- Closes an end of a vertical axis's channel and stops its slide. One is used at each end, and the upper one also holds the home sensor.
- Datum: channel floor, on the centre line, at the block's inner face.
- Channel: 90 between walls, 34 high. M4 screws come through its floor at x = ±39, 6 outward of the datum.
- Front cover: its flat back lies at height 43, 58 wide, and is screwed to the block. An end cap is screwed to the outer face.
- Bumper: M3 stud 5 long, at x = -30, height 18.5.
- Sensor: foot 26 x 7, screws 19 apart, at x = 8, height 18.5; its slot's floor is 1.4 above the foot's underside. In a crash the slide stops 6 from the datum, with a flag reaching 8.5 ahead of it.
- Load on the bumper: 153 N steady, and the stop of 2.8 kg at 300 mm/s.
- 600 a year.

The flag would run 2.5 past the block's face in a crash, and the slot's floor is only 1.4 above the sensor's underside. The sensor therefore has to be sunk by at least 3.9. I give it a pocket 27 x 8 and 4 deep.

The block is 12 thick: 8 remain behind the pocket, and the M4 threads in the edge have 4 of metal on either side. It is 89 wide, 0.5 clear of each wall, and its front corners slope back to the cover's flat.

It is milled from 6061 plate in two clampings, and a jig guides the threads in the edges. Two M4 screws hold it to the floor, two M3 threads take the cover, and three through the thickness take the cap.

The same block serves both ends. The pocket stays empty at the lower one, which saves a second part.

The part in build123d (millimetres):

```python
"""Z end block. The origin lies 2 under the brief's datum, so each z here is the height above the channel floor plus 2; y points at the slide."""

from collections import namedtuple
from math import dist, radians, tan
from build123d import *

PX = (1, 0, 0)
PY = (0, 1, 0)
NY = (0, -1, 0)
PZ = (0, 0, 1)
NZ = (0, 0, -1)
BOTH = LEFT, RIGHT = -1, 1
CUT = Mode.SUBTRACT
PITCH = {3: 0.5, 4: 0.7, 5: 0.8, 6: 1, 8: 1.25}
TAP_DRILL = {3: 2.5, 4: 3.3, 5: 4.2, 6: 5, 8: 6.8}
CLEARANCE = {3: 3.4, 4: 4.5, 5: 5.5, 6: 6.6, 8: 9}
COUNTERBORE = {3: 6, 4: 7.5, 5: 9.5, 6: 11, 8: 14}
COUNTERSINK = {3: 6.72, 4: 8.96}  # ISO 10642
REAMER_ROOM = 0.6
PLATE_T = 3
BLOCK_TOP = 16
SHOULDER = 2
CARRIAGE_TOP = 25
CARRIAGE_MID = (BLOCK_TOP + CARRIAGE_TOP) / 2
BED_T = 12
SENSOR_SCREWS = 19
SENSOR_L = 26
SENSOR_W = 7
SENSOR_SUNK = 4  # in its pocket the sensor is still clear of the flag when the bumper has given 4
X_AT = -13
Z_SEAT_Y, Z_MID, Z_TRAVEL, Z_AT = 308, 435, 100, 15
Z_W, Z_WALL, Z_WALL_H, Z_FRONT, Z_BLOCK_T = 98, 4, 36, 48, 12
Z_COVER_FLAT = 58
Z_COVER_T = 3
Z_COVER_SCREWS = 45
Z_BLOCK_SCREWS = 78
Z_CAP_SCREWS = [(-30, 8), (30, 8), (0, 36)]


def frame(origin, x_dir=PX, z_dir=PZ):
    return Plane(origin, x_dir, z_dir).location


Unit = namedtuple("Unit", "name on moves bed travel at rails rail_l drive pulley belt_l belt_w anchor motor_turn home sensor bumper speed")
ZU = Unit("z", "x carriage", "z slide", frame((X_AT, Z_SEAT_Y, Z_MID), PX, NY), Z_TRAVEL, Z_AT, rails=(-22,), rail_l=200, drive=Pos(10, 0, 0),
          pulley=79, belt_l=402, belt_w=10, anchor=0, motor_turn=0, home=180, sensor=8, bumper=-30, speed=300)
Holes = namedtuple("Holes", "kind size at way depth sink", defaults=[0])


def pair(w, y=0, z=0):
    return [(s * w / 2, y, z) for s in BOTH]


def tapped_for(row, depth, kind="tapped"):
    """The threads that a row of screws finds behind its own holes: "tapped" through, or "blind"."""
    return Holes(kind, row.size, [tuple(Vector(p) + Vector(row.way) * row.depth) for p in row.at], row.way, depth)


def stop_holes(u, wall=None):
    """Threads for the bumper and for the home sensor in an end block: blind, or through a wall."""
    kind, depths = ("tapped", (wall, wall - SENSOR_SUNK)) if wall else ("blind", (6, 5))
    return [Holes(kind, 3, [(u.bumper, 0, CARRIAGE_MID)], NY, depths[0]),
            Holes(kind, 3, [(u.sensor + s * SENSOR_SCREWS / 2, -SENSOR_SUNK, CARRIAGE_MID) for s in BOTH], NY, depths[1])]


Z_BLOCK_FIXING = Holes("counterbored", 4, pair(Z_BLOCK_SCREWS, -Z_BLOCK_T / 2, -BED_T), PZ, BED_T + SHOULDER, 6.5)
Z_COVER_FIXING = Holes("countersunk", 3, pair(Z_COVER_SCREWS, -Z_BLOCK_T / 2, Z_FRONT), NZ, Z_COVER_T)
Z_CAP_FIXING = Holes("countersunk", 3, [(x, -Z_BLOCK_T - PLATE_T, z) for x, z in Z_CAP_SCREWS], PY, PLATE_T)
Z_BLOCK_HOLES = [tapped_for(Z_BLOCK_FIXING, 10, "blind"), tapped_for(Z_COVER_FIXING, 8.5, "blind"), tapped_for(Z_CAP_FIXING, Z_BLOCK_T), *stop_holes(ZU, Z_BLOCK_T)]


def rod(d, z0, z1, at=((0, 0, 0),), way=PZ, mode=Mode.ADD, d1=None):
    """Cylinders, or cones that end at d1, from z0 to z1 along a way from each point."""
    with Locations(*[Plane(Vector(p) + Vector(way) * z0, z_dir=way) for p in at]):
        if d1 is None:
            Cylinder(d / 2, z1 - z0, align=(Align.CENTER, Align.CENTER, Align.MIN), mode=mode)
        else:
            Cone(d / 2, d1 / 2, z1 - z0, align=(Align.CENTER, Align.CENTER, Align.MIN), mode=mode)


def pad(sketch, start, end, plane=Plane.XY, mode=Mode.ADD):
    """A sketch extruded between two values of the coordinate that is square to its plane."""
    way = Vector(*(abs(v) for v in plane.z_dir))
    extrude(Pos(way * start) * (plane * sketch), end - start, dir=way, mode=mode)


def outline(*points):
    """A polygon; a third number rounds that corner."""
    with BuildSketch() as sketch:
        Polygon(*[p[:2] for p in points], align=None)
        for radius in sorted({p[2] for p in points if len(p) > 2}):
            fillet([v for v in sketch.vertices() if any(p[2:] == (radius,) and dist(p[:2], (v.X, v.Y)) < 1e-4 for p in points)], radius)
    return sketch.sketch


def symmetric(*half):
    return outline(*half, *[(-p[0], *p[1:]) for p in reversed(half)])


def oblong(w, h, r, at=((0, 0),)):
    with BuildSketch() as sketch:
        with Locations(*[p[:2] for p in at]):
            if 2 * r >= min(w, h):
                SlotOverall(max(w, h), min(w, h), rotation=90 * (h > w))
            else:
                RectangleRounded(w, h, r)
    return sketch.sketch


def pilot_depth(row):
    return row.depth + 3 * PITCH[row.size]


def drill(*rows):
    for row in rows:
        kind, size, at, way, depth, sink = row
        d = CLEARANCE[size] if kind in ("clear", "counterbored", "countersunk") else size
        rod(d, 0, depth, at, way, CUT)
        if kind == "counterbored":
            rod(COUNTERBORE[size], 0, sink, at, way, CUT)
        if kind == "countersunk":
            rod(COUNTERSINK[size], 0, (COUNTERSINK[size] - d) / 2, at, way, CUT, d)
        if kind in ("reamed", "doweled"):
            rod(d + 0.8, 0, 0.4, at, way, CUT, d)
        if kind == "doweled":
            d, depth = d - 0.2, depth + REAMER_ROOM
            rod(d, 0, depth, at, way, CUT)
        if kind in ("stopped", "doweled"):
            rod(d, depth, depth + d / 2 / tan(radians(59)), at, way, CUT, 0)
        if kind == "blind":
            rod(TAP_DRILL[size], depth, pilot_depth(row), at, way, CUT)


def sensor_pocket(u):
    """On the face of an end block."""
    return Plane.XZ * oblong(SENSOR_L + 1, SENSOR_W + 1, 2.2, [(u.sensor, CARRIAGE_MID)])


half = Z_W / 2 - Z_WALL - 0.5
with BuildPart() as part:
    pad(symmetric((half, SHOULDER), (half, Z_WALL_H), (Z_COVER_FLAT / 2 - 1, Z_FRONT - Z_COVER_T)), -Z_BLOCK_T, 0, Plane.XZ)
    extrude(sensor_pocket(ZU), SENSOR_SUNK, mode=CUT)
    drill(*Z_BLOCK_HOLES)

result = part.part
```
